- Hinged upright of a glazed machine door, 1,086 mm high. Heights below are from its lower end.
- Two door rails, 30 x 30 mm, butt against its inner edge with their axes at 15 and 1,071 mm. Each has an M6 thread, 20 mm deep, in its end.
- A 4 mm pane sits in a rubber channel 7 mm thick, which reaches 10 mm into the upright.
- Two hinges lie on one face, centred at 113 and 973 mm. Each has two M4 countersunk screws 50 mm apart, on the upright's centre line, that reach 5 mm into it.
- Beyond the outer edge there is a gap of 4 mm, which must stay free.
- Worst load: 15 kg of door, with its centre 515 mm from the hinge line.
- It serves left and right edges, with hinges inside or outside. Indoor use; 600 a year.

The pane, the rails and the hinges all meet this one bar, so a 30 x 30 extrusion in 6063 suits it, sawn to 1,086 mm, then drilled and tapped in a jig and anodised. The inner edge has a groove 7 mm wide and 10.5 mm deep for the pane's channel.

The outer edge has a slot 5.5 mm deep. At each rail an 11 mm hole lets an M6 button head down to the slot's floor. The head is 3.3 mm high, so nothing stands in the 4 mm gap. A 6.6 mm hole carries on to the rail.

The hinge face is 6 mm thick and takes the M4 threads directly. The door loads each hinge sideways with 147 N x 515/860 = 88 N, and half its weight adds 74 N downward. The hinge line runs down the middle of the gap, 17 mm from the screws, so the 74 N also twists the hinge on them: 74 N x 17/50 = 25 N more sideways on one screw of each pair. That screw carries 44 + 25 = 69 N sideways and 37 N downward, about 78 N of shear, which is little for an M4.

All holes lie symmetrically about mid-height. The same bar can therefore be turned end for end for the other hand.

The part in build123d (millimetres):

```python
"""Hinge stile."""

import math
from functools import cache
from build123d import *

X, Y, Z = Vector(1, 0, 0), Vector(0, 1, 0), Vector(0, 0, 1)
CUT = Mode.SUBTRACT
PITCH = {3: 0.5, 4: 0.7, 5: 0.8, 6: 1, 8: 1.25, 10: 1.5, 12: 1.75, 22: 1.5}
CLEAR = {3: 3.4, 3.5: 4.5, 4: 4.5, 5: 5.5, 6: 6.6}
ACCESS = 11


def at(point, way=Z, x=None):
    """A place whose z points along way."""
    way = Vector(way).normalized()
    return Location(Plane(Vector(point), x_dir=x or (Y if abs(way.X) > 0.99 else (X - way * way.X)), z_dir=way))


POST = 60
ROOF = 1908
FLOOR_Z = 723
TOP_Z = ROOF - POST / 2
BAND = 8
LIP = 2
SLOT = 7
SLOT_DEPTH = 5.5
DOOR_WALL = 6
STILE = 30
OPEN_LOW, OPEN_HIGH = FLOOR_Z + POST / 2, TOP_Z - POST / 2
DOOR_GROOVE = 10.5
GAP = 4
DOOR_Z = OPEN_LOW + 5
DOOR_TOP = OPEN_HIGH - GAP
DOOR_H = DOOR_TOP - DOOR_Z
DOOR_BARS = (STILE / 2, DOOR_H - STILE / 2)
HINGE_IN = 113
HINGE_PITCH = 50
HANDLE_Z, HANDLE_PITCH = DOOR_H / 2, 114


def rod(places, d, z0, z1, mode=Mode.ADD):
    """Round stock, or a hole, from z0 to z1 along the z of each place."""
    with Locations(*[p * Pos(0, 0, (z0 + z1) / 2) for p in (places if isinstance(places, list) else [places])]):
        return Cylinder(d / 2, abs(z1 - z0), mode=mode)


def tap(places, d, depth, blind=False, pitch=None):
    """A tapped hole that goes in against the z of each place; a blind one has its tapping drill three pitches deeper."""
    rod(places, d, 0.5, -depth, CUT)
    if blind:
        pitch = pitch or PITCH[d]
        rod(places, round(d - pitch, 1), 0, -depth - 3 * pitch, CUT)


def profile(w, h, slots, screw_ports=(), wall=2.5, cavity=12, port=5):
    """A hollow section. slots: for each slotted face (0 is +x, 90 is +y), where its slots lie; screw_ports: each port, and the point that its rib runs to."""
    reach = {a: (h if a % 180 else w) / 2 - (BAND if a in slots else wall) for a in (0, 90, 180, 270)}
    with BuildSketch() as section:
        RectangleRounded(w, h, 2)
        with Locations(((reach[0] - reach[180]) / 2, (reach[90] - reach[270]) / 2)):
            RectangleRounded(reach[0] + reach[180], reach[90] + reach[270], 1, mode=CUT)
        for centre, root in screw_ports:
            with Locations(centre):
                Circle(5)
            if root:
                with Locations((Vector(centre) + Vector(root)) / 2):
                    Rectangle(math.dist(centre, root), 3, rotation=math.degrees(math.atan2(root[1] - centre[1], root[0] - centre[0])))
        for angle, offsets in slots.items():
            face = (h if angle % 180 else w) / 2
            with Locations(*[Rot(0, 0, angle) * Pos(face, v) for v in offsets]):
                Rectangle(2 * SLOT_DEPTH, SLOT, mode=CUT)
            with Locations(*[Rot(0, 0, angle) * Pos(face - (LIP + SLOT_DEPTH) / 2, v) for v in offsets]):
                RectangleRounded(SLOT_DEPTH - LIP, cavity, 0.6, mode=CUT)
        if screw_ports:
            with Locations(*[centre for centre, _ in screw_ports]):
                Circle(port / 2, mode=CUT)
    return section.sketch


@cache
def door_section(side=1):
    """A slot faces x on that side, and a deep groove for the pane lies opposite."""
    with BuildSketch() as section:
        add(profile(STILE, STILE, {0: (0,), 180: (0,)}, [((0, 0), (-7.5, 0)), ((0, 0), (7.5, 0))], wall=DOOR_WALL, cavity=18))
        with Locations((-side * 5.25, 0)):
            Rectangle(4.5, SLOT + 4)
        with Locations((-side * STILE / 2, 0)):
            Rectangle(2 * DOOR_GROOVE, SLOT, mode=CUT)
    return section.sketch


height = DOOR_H
bars = DOOR_BARS
hinged = True
handle = False
side = 1

with BuildPart() as part:
    extrude(door_section(side), height)
    corners = [at((side * (STILE / 2 - SLOT_DEPTH), 0, z), X * side) for z in bars]
    rod(corners, CLEAR[6], 0, -STILE, CUT)
    rod(corners, ACCESS, 0, STILE, CUT)
    if hinged:
        tap([at((0, -STILE / 2, z + s * HINGE_PITCH / 2), -Y) for z in (HINGE_IN, height - HINGE_IN) for s in (-1, 1)], 4, DOOR_WALL + 0.5)
    if handle:
        rod([at((0, 0, HANDLE_Z + s * HANDLE_PITCH / 2), Y) for s in (-1, 1)], CLEAR[5], -STILE, STILE, CUT)

result = part.part
```
